- Carries the shoulder of a bench-top robot arm; 600 a year, dry indoors. Datum: shoulder axis at bench level, x forward, z up.
- Bench: four M8 bolts on 140 x 110 mm centred at x -77, two 6 mm dowels at y ±63. The foot may pass the bolt centres by 20 mm.
- Reducer: Ø64 body, Ø84 flange seated at z 180; ten M3 screws and two 3 mm pins (at 165° and 195°) on Ø74.
- Motor: 60 mm frame, shaft up at x -80.6, on a 6 mm plate hung at z 118 by M4 threads at x -42 and -120, y ±34.5. The screws at y -34.5 have Ø5 shanks.
- Belt 9 mm wide at z 137.5, to be inspected from above.
- Connector panel 84 x 128 at y 58, centred on x -79.5, z 87; a 2 mm floor plate.
- The folded arm sweeps behind the shoulder at z 157. Only its quill hangs lower, its axis never nearer than 174 mm to the shoulder axis; the Ø18 tool end can go down past bench level.
- Load: 150 N m tilting, 34 N m turning.

The arm's sweep at 157 mm and the motor below it call for a low box, with the shoulder rising in front as a tube. I cast it in A356 in sand: it is hollow, and milling it from solid would waste most of a 14 kg block. The mould parts along the middle plane with 1° draft. The core is held through the open floor and the panel's window.

Walls are 5 mm. The 88 mm tube then sees 150,000 x 44 / 1.13 million = 5.8 MPa. The reducer's seat is 11 mm thick, enough for M3 threads 8 deep. The box stops at 154, 3 mm under the arm.

The foot is 173 x 142 mm and ends 9.5 mm in front of the axis, so the shoulder overhangs on a cone. Its rear corners reach 172 mm from the axis, and the tool end comes as near as 174 - 9 = 165 mm, so the controller must keep the lowered tool off them. Its bolt heads sink into counterbores with 10 mm of metal beneath. Four bosses inside carry the motor's plate, and a threaded plug hole in the roof shows the belt. Seats, threads and pads are milled after casting.

The part in FreeCAD (millimetres):

```python
"""Base."""

import math
import FreeCAD as App
import Part
from FreeCAD import Vector

DRAFT = 1
LEAD_IN = 0.5
DOWEL_PLAY = 0.02
PITCH = {2.5: 0.45, 3: 0.5, 4: 0.7, 5: 0.8, 6: 1, 8: 1.25}
CLEAR = {2.5: 2.9, 3: 3.4, 4: 4.5, 5: 5.5, 8: 9}  # ISO 273 medium
TIE_GRIP = 6
HTD = (3, 0.8, 0.38, ((0.35, 1.15), (0.65, 0.94), (0.88, 0.55), (0.92, 0)), 2, 0.3)  # HTD 3M
SHOULDER_BELT = (HTD, 94, 32, 48, 9)


def pitch_radius(form, teeth):
    return form[0] * teeth / (2 * math.pi)


def centres(drive):
    """Distance between the two pulleys at which the belt is taut."""
    form, teeth, n1, n2, _ = drive
    r1, r2, span = pitch_radius(form, n1), pitch_radius(form, n2), form[0] * teeth / 2
    for _ in range(40):
        lean = math.asin((r1 - r2) / span)
        span = (form[0] * teeth - r1 * (math.pi + 2 * lean) - r2 * (math.pi - 2 * lean)) / (2 * math.cos(lean))
    return span


def polar(r, angle, about=(0, 0)):
    return about[0] + r * math.cos(math.radians(angle)), about[1] + r * math.sin(math.radians(angle))


def bolt_circle(d, count, start=0):
    return [polar(d / 2, start + k * 360 / count) for k in range(count)]


def corners(x, y, about=(0, 0)):
    return [(about[0] + i * x, about[1] + j * y) for i, j in ((1, 1), (-1, 1), (-1, -1), (1, -1))]


def pair(x, y):
    return [(x, y), (x, -y)]


FOOT_X, FOOT_HALF, FOOT_H, FOOT_R = (-163.5, 9.5), 71, 19, 16  # sizes along x and z hold at the parting, y = 0
FOOT_MIDDLE = (sum(FOOT_X) / 2, 0)
FOOT_HOLES, FOOT_CBORE, FOOT_SEAT = corners(70, 55, FOOT_MIDDLE), 14, 10  # for ISO 4762 M8
FOOT_DOWELS, FOOT_DOWEL = pair(FOOT_MIDDLE[0], 63), (6, 8)  # 6 H7
BOX_X, BOX_HALF, BOX_R = (-139.5, -26.5), 50, (15, 6, 5)  # rear corners, front corners, top edge
BOX_H = 154  # the top is set low, so that the folded arm passes over it
COLUMN_X, COLUMN_HALF, COLUMN_R = 7, 31, 5
SHOULDER_D, SHOULDER_Z, CONE_TOP, CONE_TIP = 88, 180, 135, (8, 77)
BASE_WALL, BASE_FILLET, SEAT_T = 5, 3, 11
BASE_PLUG = (-101, 0)
BASE_PLUG_M = 8
BASE_PLUG_MOUTH = 9.5
BASE_PLUG_DEPTH, BASE_PLUG_BOSS = 7.2, 8  # its thread and its boss, which ends above the motor's pulley
PAD_MIDDLE, PAD_SIZE, PAD_Y, WINDOW = (-79.5, 87), (83, 128), 58, (65, 116)  # on the far side
BOTTOM_SIZE = (121, 110)
BOTTOM_R = 12
BOTTOM_RECESS = 4.5
BOTTOM_MIDDLE = (sum(BOX_X) / 2, 0)
BOTTOM_SCREWS = corners(32, 50)
J1_MOTOR = (-centres(SHOULDER_BELT), 0)
LEDGE_Z = 118
LEDGE_D = 13
LEDGE_H = 15
J1_PLATE_T = TIE_GRIP
J1_PLATE_SCREWS = corners(39, 34.5)
LEDGES = [(round(J1_MOTOR[0]) + x, y) for x, y in J1_PLATE_SCREWS]
GUIDE_LEDGES = LEDGES[2:]
GUIDE_SCREW = (5, 8)
GUIDE_GAP = 0.7
PANEL_DEPTH = 7.5
PANEL_SCREWS = corners(37, 59) + [(37, 0), (-37, 0)]
UNIT_BODY = 64
UNIT_HOLES = bolt_circle(74, 12, 15)
DRUM_PINS, UNIT_SCREWS = UNIT_HOLES[5:7], UNIT_HOLES[:5] + UNIT_HOLES[7:]  # two of the twelve holes take pins, at 165 and 195 degrees
DRUM_PIN = (3, 20)
DRUM_PIN_DEPTH = 7
EDGE_R = 2
CENTRE = [(0, 0)]


def rise(length, angle=DRAFT):
    return length * math.tan(math.radians(angle))


def moved(points, by):
    return [(x + by[0], y + by[1]) for x, y in points]


def disc(d, z0, z1, at=CENTRE):
    return [Part.makeCylinder(d / 2, abs(z1 - z0), Vector(x, y, min(z0, z1))) for x, y in at]


def cone(d0, z0, d1, z1, at=CENTRE):
    (z0, d0), (z1, d1) = sorted(((z0, d0), (z1, d1)))
    return [Part.makeCone(d0 / 2, d1 / 2, z1 - z0, Vector(x, y, z0)) for x, y in at]


def boss(d, top, foot, at, angle):
    """A cast or moulded boss that widens from its top to its foot."""
    return cone(d, top, d + 2 * rise(abs(top - foot), angle), foot, at)


def countersink(d, mouth, way, at=CENTRE, small=1):
    return cone(d, mouth, small, mouth + way * (d - small) / 2, at)


def seat(d, mouth, floor, at=CENTRE):
    """A fitting bore with its lead-in."""
    lead_ins = countersink(d + 2 * LEAD_IN, mouth, math.copysign(1, floor - mouth), at, d - 1)
    return [hole.fuse(lead_in) for hole, lead_in in zip(disc(d, mouth, floor, at), lead_ins)]


def tapped(m, mouth, end, at=CENTRE):
    """A blind thread; its core hole runs two pitches further."""
    cores = disc(m - PITCH[m], mouth, end + math.copysign(2 * PITCH[m], end - mouth), at)
    return [thread.fuse(core) for thread, core in zip(disc(m, mouth, end, at), cores)]


def section(*points):
    """Half a section to revolve: corners (diameter, z), with a radius after those that are rounded."""
    nodes = [Vector(p[0] / 2, 0, p[1]) for p in points]
    stops = []
    for k, p in enumerate(points):
        node = nodes[k]
        if len(p) == 2:
            stops.append([node])
            continue
        r = p[2]
        back = (nodes[k - 1] - node).normalize()
        ahead = (nodes[(k + 1) % len(nodes)] - node).normalize()
        half = back.getAngle(ahead) / 2
        inward = (back + ahead).normalize()
        reach = r / math.tan(half)
        stops.append([node + back * reach, node + inward * (r / math.sin(half) - r), node + ahead * reach])
    edges = []
    for stop, after in zip(stops, stops[1:] + stops[:1]):
        if len(stop) == 3:
            edges.append(Part.Arc(*stop).toShape())
        edges.append(Part.LineSegment(stop[-1], after[0]).toShape())
    return Part.Face(Part.Wire(edges))


def oblong(size, r, about=(0, 0), z=0):
    """The outline of a rectangle with round corners."""
    middles = corners(size[0] / 2 - r, size[1] / 2 - r, about)
    arcs = [[Vector(*polar(r, 90 * k + turn, c), z) for turn in (0, 45, 90)] for k, c in enumerate(middles)]
    edges = []
    for arc, after in zip(arcs, arcs[1:] + arcs[:1]):
        edges.append(Part.Arc(*arc).toShape())
        edges.append(Part.LineSegment(arc[2], after[0]).toShape())
    return Part.Wire(edges)


def slab(wire, height):
    return Part.Face(wire).extrude(Vector(0, 0, height))


def tapered(size, r, height, angle):
    """An oblong block that narrows as it rises."""
    d = rise(height, angle)
    top = oblong((size[0] - 2 * d, size[1] - 2 * d), r - d, z=height)
    return Part.makeLoft([oblong(size, r), top], True, True)


def middle(edge):
    return edge.valueAt(edge.getParameterByLength(edge.Length / 2))


def level(shape, z):
    """The edges that lie wholly at one height."""
    return [e for e in shape.Edges if abs(e.BoundBox.ZMin - z) < 0.01 and abs(e.BoundBox.ZMax - z) < 0.01]


def new_edges(bodies, combined):
    """The edges along which the bodies meet."""
    old = Part.makeCompound([e for body in bodies for e in body.Edges])
    return [e for e in combined.Edges if old.distToShape(Part.Vertex(middle(e)))[0] > 1e-3]


def base_block(x0, x1, z0, z1, half, rear_r, front_r, top_r=0):
    """The near half of a block that is drawn from the sand along y."""
    d = rise(half)
    block = Part.makeWedge(x0 + d, -half, z0 + d, z0, x0, x1 - d, 0, z1 - d, z1, x1)
    for x, r in ((x0 + d, rear_r), (x1 - d, front_r)):
        upright = [e for e in block.Edges if all(abs(v.X - x) < 1e-4 and abs(v.Y + half) < 1e-4 for v in e.Vertexes)]
        block = block.makeFillet(r, upright)
    if top_r:
        top = max(block.Faces, key=lambda f: f.CenterOfMass.z)
        block = block.makeFillet(top_r, [e for e in top.Edges if middle(e).y < -1])
    return block


def pad_plane(y):
    """Looks at the far side: x runs to -x, y runs up and z runs outward."""
    return App.Placement(Vector(PAD_MIDDLE[0], y, PAD_MIDDLE[1]), App.Rotation(Vector(0, 1, 1), 180)).toMatrix()


def base_outside():
    """The casting's outer body; its foot runs on below the floor."""
    profile = section((0, CONE_TIP[1]), CONE_TIP, (SHOULDER_D, CONE_TOP, 8), (SHOULDER_D, SHOULDER_Z), (0, SHOULDER_Z))
    shoulder = profile.revolve(Vector(0, 0, 0), Vector(0, 0, -1), 180)
    box = base_block(*BOX_X, FOOT_H / 2, BOX_H, BOX_HALF, *BOX_R)
    column = base_block(BOX_X[0] / 2, COLUMN_X, FOOT_H / 2, CONE_TOP, COLUMN_HALF, COLUMN_R, COLUMN_R)
    half = box.fuse(column).removeSplitter().fuse(shoulder).removeSplitter()
    joints = new_edges((box, column, shoulder), half)
    half = half.makeFillet(BASE_FILLET, [e for e in joints if middle(e).y < -1 and middle(e).z > FOOT_H])
    half = half.fuse(base_block(*FOOT_X, -3.5, FOOT_H, FOOT_HALF, FOOT_R, FOOT_R, EDGE_R)).removeSplitter()
    foot_top = [f for f in half.Faces if isinstance(f.Surface, Part.Plane)
                and abs(f.CenterOfMass.z - FOOT_H) < 2 and f.normalAt(0, 0).z > 0.99][0]
    half = half.makeFillet(BASE_FILLET - 0.5, [e for e in foot_top.Edges if -BOX_HALF - 1 < middle(e).y < -1
                                               and BOX_X[0] - 1 < middle(e).x < COLUMN_X + 1])
    pad = tapered((PAD_SIZE[0] + 1, PAD_SIZE[1] + 1), 6.5, PAD_Y - BOX_HALF + 2, 3).transformed(pad_plane(BOX_HALF - 2))
    body = half.fuse(half.mirror(Vector(0, 0, 0), Vector(0, 1, 0))).fuse(pad)
    merged = body.removeSplitter()
    return merged if merged.isValid() and abs(merged.Volume - body.Volume) < 1 else body


def base_room():
    """What the core leaves hollow."""
    wall, seat_z = BASE_WALL, SHOULDER_Z - SEAT_T
    column = base_block(BOX_X[0] / 2, COLUMN_X - wall, FOOT_H - wall, BOX_H - wall, COLUMN_HALF - wall, 3, 3)
    floor = min(column.Faces, key=lambda f: f.CenterOfMass.z)
    column = column.makeFillet(2, [e for e in floor.Edges if middle(e).y < -1])
    half = base_block(BOX_X[0] + wall, BOX_X[1] - wall, -30, BOX_H - wall, BOX_HALF - wall, BOX_R[0] - wall, 3, 2.5)
    for x, y in LEDGES[2:]:  # the motor's plate hangs under four corner bosses
        outward = math.copysign(10, x - J1_MOTOR[0])
        half = half.cut(slab(oblong((LEDGE_D + 22, LEDGE_D + 22), 5, (x + outward, y - 10), LEDGE_Z + 3), LEDGE_H - 3))
    walls = [e for f in half.Faces if f.BoundBox.ZLength > LEDGE_H for e in f.Edges]
    half = half.makeFillet(2, [e for z in (LEDGE_Z + 3, LEDGE_Z + LEDGE_H) for e in level(half, z)
                               if any(e.isSame(w) for w in walls)])
    half = half.fuse(column).removeSplitter()
    shoulder = section((0, CONE_TIP[1] + 12), (CONE_TIP[0] + 4, CONE_TIP[1] + 12), (SHOULDER_D - 2 * wall, CONE_TOP + 2, 8),
                       (SHOULDER_D - 2 * wall, seat_z, 3), (UNIT_BODY - 4, seat_z), (UNIT_BODY - 4, SHOULDER_Z + 25),
                       (0, SHOULDER_Z + 25)).revolve(Vector(0, 0, 0), Vector(0, 0, 1), 360)
    window = tapered(WINDOW, 6, 35, DRAFT).transformed(pad_plane(BOX_HALF - wall - 1))
    room = half.fuse(half.mirror(Vector(0, 0, 0), Vector(0, 1, 0))).fuse(shoulder).fuse(window)
    room = room.cut(disc(LEDGE_D, LEDGE_Z, LEDGE_Z + 4, LEDGES))
    return room.cut(boss(16, BOX_H - BASE_PLUG_BOSS, BOX_H, [BASE_PLUG], 20))


base = base_outside().cut(base_room())
base = base.cut(Part.makeBox(200, 200, 40, Vector(-180, -100, -40)))
for tools in (
    seat(UNIT_BODY, SHOULDER_Z, SHOULDER_Z - SEAT_T - 0.5),  # 64 H7 for the reducer
    tapped(3, SHOULDER_Z, SHOULDER_Z - 8, UNIT_SCREWS),
    disc(DRUM_PIN[0] - DOWEL_PLAY, SHOULDER_Z, SHOULDER_Z - DRUM_PIN_DEPTH - 0.5, DRUM_PINS),
    disc(DRUM_PIN[0] - 0.2, SHOULDER_Z, SHOULDER_Z - DRUM_PIN_DEPTH - 1.5, DRUM_PINS),
    tapped(BASE_PLUG_M, BOX_H + 1, BOX_H - BASE_PLUG_DEPTH, [BASE_PLUG]),  # the belt is inspected here; the thread's end keeps the plug from falling in
    countersink(BASE_PLUG_MOUTH + 1, BOX_H + 0.5, -1, [BASE_PLUG]),
    disc(CLEAR[8], 0, FOOT_H, FOOT_HOLES),
    disc(FOOT_CBORE, FOOT_SEAT, FOOT_H + 3, FOOT_HOLES),
    seat(FOOT_DOWEL[0], 0, FOOT_DOWEL[1], FOOT_DOWELS),
    disc(FOOT_DOWEL[0] - 0.2, 0, FOOT_DOWEL[1] + 1, FOOT_DOWELS),
    [slab(oblong(BOTTOM_SIZE, BOTTOM_R, BOTTOM_MIDDLE), BOTTOM_RECESS)],
    tapped(4, BOTTOM_RECESS, BOTTOM_RECESS + 7.5, moved(BOTTOM_SCREWS, BOTTOM_MIDDLE)),
    tapped(4, LEDGE_Z, LEDGE_Z + 9.5, LEDGES),
    disc(GUIDE_SCREW[0] + 0.1, LEDGE_Z, LEDGE_Z + GUIDE_SCREW[1] - J1_PLATE_T - GUIDE_GAP, GUIDE_LEDGES),
    [hole.transformed(pad_plane(PAD_Y)) for hole in tapped(4, 0, -PANEL_DEPTH, PANEL_SCREWS)],
):
    base = base.cut(tools)

result = base
Part.show(result)
```
